- Function: hold a breaker's spring-loaded cradle, and release it when a light trip bar turns. Positions are (y, z) in mm from the latch's own pivot, a 4 mm pin.
- Cradle: a nose 2.5 mm thick comes from the +y side and ends at y = 4.4. Its upper face lies at z = 8 and pushes up with about 360 N.
- Trip bar: its hardened catch supports the latch at (-11.0, 15.6), pushing along a line 60° up from +y. Less force here makes tripping easier.
- Release: once the catch turns away, the latch must swing clear by itself within 13°. Friction is about 0.12, greased.
- Return spring: 5 mm outside diameter, centred at z = 6. It stands on a wall at y = -12.2 and gives 13 N at 9 mm length.
- Service: 8,000 operations without adjustment.
- Output: 60,000 a year.

The latch has to hold 360 N, yet let go at a light touch. Its two lever arms do that.

- **Hook:** it laps 1.2 mm over the cradle's nose, so the load acts 5 mm to one side of the pivot. Friction at hook and pivot offsets only about 0.12 x (8 + 2) = 1.2 mm of that, so the latch swings by itself once freed. After 13° the hook is 0.7 mm clear of the nose.
- **Beak:** it rests on the catch with an arm of 17.3 mm, so the catch holds only 360 x 5 / 17.3 = 104 N.
- **Spring seat:** a flat 5.4 mm high at y = -3.2, with a lip above it that keeps the 5 mm spring in place.

It is blanked from 2.5 mm sheet, as thick as the nose. The hook slides on about 0.5 mm of flat, at 360 / (0.5 x 2.5) = 288 MPa, so the steel is case hardened 16MnCr5 and the latch face ground smooth.

The part in OpenSCAD (millimetres):

```openscad
// Latch.

$fn = 96;
eps = 0.01;

LATCH = [-13.8, 49];
TRIP_BAR = [-26.5, 62];
PIN_D = 4;
PLAY = 0.1;
CRADLE_T = 2.5;
HOOK = [4.4, 8];  // the cradle's nose, seen from the latch's pivot
HOOK_LAP = 1.2;
CATCH_ANGLE = 60;
CATCH_R = 3.1;
LATCH_SEAT = [-26, 55];
RETURN_SPRING = [0.6, 5, 9];

// Where a point of a piece lies when the piece is turned and set on an origin.
function turned(point, angle, origin = [0, 0]) =
    origin + [point[0] * cos(angle) - point[1] * sin(angle),
              point[0] * sin(angle) + point[1] * cos(angle)];

function seen_from(origin, point) = point - origin;

function unit(v) = v / norm(v);

// The arc that rounds corner b, on the way from a to c.
function corner_arc(a, b, c, r) =
    let (
        u = unit(a - b),
        v = unit(c - b),
        half = acos(u * v) / 2,
        centre = b + unit(u + v) * r / sin(half),
        side = sign(cross(-u, v)),
        start = atan2(-u[1], -u[0]) - 90 * side,
        sweep = 180 - 2 * half,
        steps = ceil($fn * sweep / 360) + 1
    )
    [for (i = [0 : steps])
        let (t = start + side * sweep * i / steps)
        centre + r * [cos(t), sin(t)]];

// A polygon of [x, y] or [x, y, radius]; r rounds the corners that name no radius.
module outline(corners, r = 1) {
    n = len(corners);
    xy = [for (c = corners) [c[0], c[1]]];
    polygon([
        for (i = [0 : n - 1])
            let (radius = len(corners[i]) > 2 ? corners[i][2] : r)
            each corner_arc(xy[(i + n - 1) % n], xy[i], xy[(i + 1) % n], radius)
    ]);
}

y = HOOK[0];
z = HOOK[1];
pivot = seen_from(LATCH, TRIP_BAR);
crown = turned([CATCH_R + 1.4, 1.9], CATCH_ANGLE, pivot);
tip = turned([CATCH_R - 0.1, -0.25], CATCH_ANGLE, pivot);
throat = turned([CATCH_R + 4.4, -2.6], CATCH_ANGLE, pivot);
seat = LATCH_SEAT[0] + RETURN_SPRING[2] - LATCH[0];

plan = [
    [-4.7, -4.7, 4.5], [4.7, -4.7, 4.5], [4.7, 1.5],
    [y - 0.5, 4], [y - 0.5, z, 0.3], [y + HOOK_LAP, z, 0.3], [y + 1.8, 13.8],
    [-1.2, 13.8, 6], [-5.2, 21.2, 2], [-10, 20.8, 2],
    crown, concat(tip, 0.3), concat(throat, 0.5), [-3, 13],
    [seat - 0.8, 9.6, 0.3], [seat - 0.8, 9, 0.2], [seat, 8.7, 0.2],
    [seat, 3.3, 0.2], [-4.7, 2.6, 0.5]
];

difference() {
    linear_extrude(CRADLE_T)
        outline(plan);
    translate([0, 0, -eps])
        cylinder(d = PIN_D + PLAY, h = CRADLE_T + 2 * eps);
}
```
